This is the face of a robotic mower's control panel, on the sloping rear of its cover. It holds display and keys and keeps rain out of the opening beneath.

Datum: centre of the outer face; z outward, y up the slope.

- Cover: flat floor at z = −12, 200 mm wide. A 2 mm foam gasket lies on it, 197 × 97 mm outside and 185 × 85 mm inside. Four 3.5 mm thread-forming screws come from below at (±82, ±28).
- Display: board front at z = −10.4, centred at y = 14, holes 75 × 31 mm apart for 2.2 mm screws. Its 71.3 × 24.3 mm frame rises 7.6 mm.
- Window: 74 × 26 × 1 mm, 3 mm corners, glued flush over the display.
- Six 11 mm rubber keys, 18 mm apart, at y = −21, on one silicone sheet of 110 × 23 mm. The key board presses it to the back of the face by a frame along its edge, which runs round the post at (0, −12) and keeps out the rain that passes the keys.
- Key board: front at z = −10; 2.9 mm screws at (±59, −21) and (0, −12).
- Sun, rain and finger pressure; 4,000 a year.

Display and keys hang from the back of this one face, so I mould it as a shallow tray with all its posts drawn in one direction. ASA suits the sun.

- The tray is about 196 × 96 mm, which puts its rim on the gasket's frame. The face is 2.5 mm thick, with a 2 mm rounding outside.
- The four screw posts reach z = −12 and stand on the cover's floor. The rim stops at −10.76, so the gasket is always pressed from 2 to 1.24 mm, however hard the screws are driven.
- The display's frame ends at −2.8 mm, 0.3 mm behind the inner side of the face.
- The window lies in a rebate 1 mm deep, 0.4 mm larger than itself. The 66 × 18 mm opening leaves a ledge about 4 mm wide for glue.
- The key holes are 11.8 mm, so the keys move freely.
- Each post is cored for its thread-forming screw, so no inserts are needed.

The model, in build123d:

```python
"""Display panel."""

import math
from build123d import *

DRAFT, POST_DRAFT = 0.6, 1.0  # degrees: the default for walls, in whose place the tray's have a slope of 0.03 (1.7 degrees), and the draft on posts
SLOPE, POST_SLOPE = math.tan(math.radians(DRAFT)), math.tan(math.radians(POST_DRAFT))
PILOT = {2.2: 1.7, 2.9: 2.3, 3.5: 2.8, 4.2: 3.3, 4.8: 3.8}
BOSS = {2.2: 4.6, 2.9: 6.0, 3.5: 7.2, 4.2: 8.4, 4.8: 9.6}
PANEL_W, PANEL_L, PANEL_H = 196, 96, 12
PANEL_WALL, PANEL_GASKET = 2.5, 2
PANEL_SCREWS = [(82, -28), (82, 28)]
LCD_Y, LCD_Z, LCD_HOLES = 14, -10.4, (75, 31)
WINDOW_W, WINDOW_L, WINDOW_T, WINDOW_R = 74, 26, 1, 3
KEYS_Y, KEY_PITCH, KEY_COUNT, KEY_D = -21, 18, 6, 11
KEY_BOARD_Z = -10
KEY_BOARD_HOLES = [(-59, 0), (59, 0), (0, 9)]


def both(half):
    """A symmetric outline from its points on the +x side."""
    return [*half, *[(-p[0], *p[1:]) for p in reversed(half) if p[0]]]


def inset(outline, by):
    """The corners of an anticlockwise outline, moved inward."""
    points, out = [Vector(p) for p in outline], []
    for k, p in enumerate(points):
        n1, n2 = (Vector(0, 0, 1).cross(e).normalized() for e in (p - points[k - 1], points[(k + 1) % len(points)] - p))
        out.append(p + (n1 + n2) * (by / (1 + n1.dot(n2))))
    return out


def drafted(outline, radius, tip, root, by=0.0, slope=SLOPE):
    """A prism with round corners that has the outline, moved inward by `by`, at the height `tip`, and widens toward `root`."""
    rims, faces, count = [], [], len(outline)
    for z, d in ((tip, by), (root, by - slope * abs(root - tip))):
        points, corners = [p + Vector(0, 0, z) for p in inset(outline, d)], []
        for k, p in enumerate(points):
            u, v = (p - points[k - 1]).normalized(), (points[(k + 1) % count] - p).normalized()
            turn = math.atan2(u.cross(v).Z, u.dot(v))
            r = math.copysign(radius, turn) - d if radius > abs(by) + 0.2 else 0
            corners.append((p - u * r * math.tan(turn / 2), p + v * r * math.tan(turn / 2), Vector(-u.Y, u.X, 0) * r, turn))
        rims.append(corners)
    edges = [[], []]
    for k in range(count):
        (a0, b0, to_centre, turn), (a1, b1, _, _) = rims[0][k], rims[1][k]
        c0, c1 = rims[0][(k + 1) % count][0], rims[1][(k + 1) % count][0]
        if to_centre.length:
            axis = Axis(a0 + to_centre, (0, 0, turn))
            faces.append(Face.revolve(Edge.make_line(a0, a1), abs(math.degrees(turn)), axis))
        faces.append(Face(Wire.make_polygon([b0, c0, c1, b1])))
        for rim, a, b, c in zip(edges, (a0, a1), (b0, b1), (c0, c1)):
            rim += [Edge.make_tangent_arc(a, Vector(to_centre.Y, -to_centre.X, 0) * turn, b)] if to_centre.length else []
            rim.append(Edge.make_line(b, c))
    return Solid(Shell(faces + [Face(Wire(rim)) for rim in edges]))


def rect(w, l, x=0.0, y=0.0):
    return [(x + w / 2, y - l / 2), (x + w / 2, y + l / 2), (x - w / 2, y + l / 2), (x - w / 2, y - l / 2)]


def post(x, y, d, tip, root, slope=POST_SLOPE):
    """A round post, d across at the height `tip`, that widens toward `root`."""
    plane, length = Plane((x, y, tip), x_dir=(1, 0, 0), z_dir=(0, 0, root - tip)), abs(root - tip)
    return Solid.make_cone(d / 2, d / 2 + slope * length, length, plane) if slope else Solid.make_cylinder(d / 2, length, plane)


def pilot(x, y, screw, mouth, end):
    """The cored hole for a thread-forming screw."""
    return post(x, y, PILOT[screw] + 0.15 - 0.024 * abs(end - mouth), end, mouth, 0.012)


KEYS = [((k - (KEY_COUNT - 1) / 2) * KEY_PITCH, KEYS_Y) for k in range(KEY_COUNT)]
LCD_SCREWS = rect(*LCD_HOLES, 0, LCD_Y)
KEY_BOARD_SCREWS = [(x, KEYS_Y + y) for x, y in KEY_BOARD_HOLES]
PANEL_RIM = -PANEL_H + 0.62 * PANEL_GASKET

posts = [(both(PANEL_SCREWS), 3.5, -PANEL_H), (LCD_SCREWS, 2.2, LCD_Z), (KEY_BOARD_SCREWS, 2.9, KEY_BOARD_Z)]
with BuildPart() as panel:
    add(drafted(rect(PANEL_W, PANEL_L), 6, 0, PANEL_RIM, 0.3, 0.03))
    fillet(panel.edges().group_by(Axis.Z)[-1], 2)
    add(drafted(rect(PANEL_W, PANEL_L), 6, -PANEL_WALL, -PANEL_H, PANEL_WALL + 0.2, 0.03), mode=Mode.SUBTRACT)
    for places, screw, z in posts:
        add([post(x, y, BOSS[screw], z, -1) for x, y in places])
        add([pilot(x, y, screw, z, -1.3) for x, y in places], mode=Mode.SUBTRACT)
    with BuildSketch():  # the window's rebate, and the opening in it
        with Locations((0, LCD_Y)):
            RectangleRounded(WINDOW_W + 0.4, WINDOW_L + 0.4, WINDOW_R + 0.2)
    extrude(amount=-WINDOW_T, mode=Mode.SUBTRACT)
    with BuildSketch():
        with Locations((0, LCD_Y)):
            RectangleRounded(WINDOW_W - 8, WINDOW_L - 8, 1.5)
        with Locations(*KEYS):
            Circle(KEY_D / 2 + 0.4)
    extrude(amount=-PANEL_WALL, mode=Mode.SUBTRACT)

result = panel.part
```
